The apron closes the lower front of a field robot's body against rain, dust and knocks. Heights count from the top of the floor: its inside must follow a flat front 350 mm wide, then on each side a facet that runs 195 mm outward and 68 mm back, up to a sloping hood that joins it without a gap at 115 mm. Posts with M5 threads at heights 30 and 75 stand behind it, 140 mm either side of the middle and 178 mm along each facet; one outer post also carries a 1.2 kg scanner, clamped over the apron. A charging plate on the front needs four M4 threads, 50 mm either side of the middle at heights 19 and 77, and room for its leads at height 54. Each facet has a lamp whose lead enters 90 mm along, at height 102. We build ten robots a year.

One strip with two folds of 19° gives all three faces, with no seam on the nose to seal. I use 2 mm 5052-H32, which folds without cracking and can be TIG welded to the hood; powder coating follows the welding.

The scanner's weight goes through the clamped joint into its post, so the sheet only has to close the body. The lower edge stays 0.3 mm above the floor's top, so that it doesn't bind when the cover goes on.

All holes are laser cut in the flat. The eight post holes are 5.8 mm for M5, because two folds add up their errors by the outer posts. Four 5.4 mm holes take pressed-in M4 nuts, as 2 mm of aluminium is too thin for a good thread. The charging leads pass a 40 mm hole, and the lamps' leads 5.2 mm ones.

The model, in build123d:

```python
"""Front apron. Here z counts from the ground, with the floor's top at 465, and the flat front faces +y."""

import math
from functools import cache
from build123d import *

CLEAR = {2: 2.4, 2.5: 2.9, 3: 3.4, 4: 4.5, 5: 5.5, 6: 6.6, 8: 9}  # ISO 273
HALF_LENGTH, HALF_WIDTH, NOSE_HALF, CORNER_Y = 638, 370, 175, 570
FLOOR_Z = 465
WAIST_Z = 580
COVER = 2
POST_HOLES = (30, 75)
NOSE_POST = 140
CORNER_POST = 178
CLINCH_HOLE = 5.4
REAR_VENTS = [(0, 72), (17, 72), (17, 54)]
PLUG_HOLE = 10
STRIP_AT = (90, 102)
CONTACT_Z = 48
CONTACT_ROWS, CONTACT_SCREWS = (16, -4), [(across, up) for across in (-50, 50) for up in (-29, 29)]


def half_section(*corners):
    """The sketch of a turned piece, from corners (diameter, z) or (diameter, z, chamfer)."""
    spots, points = [Vector(c[0] / 2, 0, c[1]) for c in corners], []
    for k, (corner, spot) in enumerate(zip(corners, spots)):
        beside = (spots[k - 1], spots[(k + 1) % len(spots)])
        points += [spot + (other - spot).normalized() * corner[2] for other in beside] if len(corner) > 2 else [spot]
    return Face(Wire.make_polygon(points))


def sink(places, *corners):
    """Cuts a round hollow of that half section at each place."""
    tool = Solid.revolve(half_section(*corners), 360, Axis.Z)
    add([place * tool for place in places], mode=Mode.SUBTRACT)


def drill(places, d, depth, above=0):
    sink(places, (0, above), (d, above), (d, -depth), (0, -depth))


def clipped(corners, origin, way):
    """What is left of a polygon behind a plane."""
    kept = []
    for a, b in zip(corners, corners[1:] + corners[:1]):
        p, q = (a - origin).dot(way), (b - origin).dot(way)
        kept += [a] * (p <= 0) + ([a + (b - a) * (p / (p - q))] if p * q < 0 else [])
    return kept


def fold(thickness, web, *flanges):
    """Sheet metal from the corners of its inside faces; a flange's first two corners are its bend, of radius one thickness."""
    web, flanges, folds = [Vector(p) for p in web], [[Vector(p) for p in flange] for flange in flanges], []
    middle, inward = sum(web, Vector()) / len(web), (web[1] - web[0]).cross(web[2] - web[0]).normalized()
    inward *= math.copysign(1, inward.dot(flanges[0][2] - middle))
    for flange in flanges:
        start, along = flange[0], (flange[1] - flange[0]).normalized()
        out, leg = [(v - along * v.dot(along)).normalized() for v in (start - middle, flange[2] - start)]
        angle = out.get_angle(leg)
        setback = thickness * math.tan(math.radians(angle / 2))
        web = clipped(web, start - out * setback, out)
        folds.append((start - out * setback, out.cross(inward), out, leg, angle, clipped(flange, start + leg * setback, -leg)))
    extrude(Face(Wire.make_polygon(web)), thickness, dir=-inward)
    for root, along, out, leg, angle, flange in folds:
        axis, foot = Axis(root + inward * thickness, along), min(p.dot(leg) for p in flange)
        edges = [p for p in web if abs((p - root).dot(out)) < 1e-6] + [p for p in flange if p.dot(leg) < foot + 1e-6]
        a, b = [root + along * u for u in sorted((p - root).dot(along) for p in edges)[1:3]]
        revolve(Face(Wire.make_polygon([a, b, b - inward * thickness, a - inward * thickness])), axis, angle)
        extrude(Face(Wire.make_polygon(flange)), thickness, dir=leg.cross(along))


def nose(side, z):
    return Vector(side * NOSE_HALF, HALF_LENGTH, z)


def corner(side, z):
    return Vector(side * HALF_WIDTH, CORNER_Y, z)


def on_facet(start, end, third, along, up):
    """A place on a cover's outside, along its lower edge and up from it: z outward, y up."""
    x = (end - start).normalized()
    y = (third - start - x * (third - start).dot(x)).normalized()
    z = x.cross(y) * math.copysign(1, x.cross(y).dot(start - Vector(0, 0, FLOOR_Z)))
    return Plane(start + x * along + y * up + z * COVER, y.cross(z), z).location


def on_nose(across, up):
    return on_facet(nose(1, FLOOR_Z), nose(-1, FLOOR_Z), nose(1, WAIST_Z), NOSE_HALF + across, up)


def on_corner(side, along, up):
    return on_facet(nose(side, FLOOR_Z), corner(side, FLOOR_Z), nose(side, WAIST_Z), along, up)


END_POSTS = [on_corner(-1, CORNER_POST, 0), on_corner(1, CORNER_POST, 0), on_nose(-NOSE_POST, 0), on_nose(NOSE_POST, 0)]


def post_holes(foot, z=0, holes=POST_HOLES):
    return [foot * Pos(0, up, z) for up in holes]


@cache
def make_nose_band(front):
    low = FLOOR_Z + 0.3
    with BuildPart() as band:
        fold(COVER, [nose(-1, low), nose(1, low), nose(1, WAIST_Z), nose(-1, WAIST_Z)], *[[nose(side, low), nose(side, WAIST_Z), corner(side, WAIST_Z), corner(side, low)] for side in (-1, 1)])
        drill([hole for foot in END_POSTS for hole in post_holes(foot)], CLEAR[5] + 0.3, COVER)
        drill([on_corner(side, STRIP_AT[0], STRIP_AT[1]) for side in (-1, 1)], 5.2, COVER)
        if front:
            drill([on_nose(across, CONTACT_Z + up) for across, up in CONTACT_SCREWS], CLINCH_HOLE, COVER)
            drill([on_nose(0, CONTACT_Z + sum(CONTACT_ROWS) / 2)], 40, COVER)
        else:
            drill([on_nose(across, up) for across, up in REAR_VENTS], PLUG_HOLE, COVER)
    return band.part


result = make_nose_band(True)
```
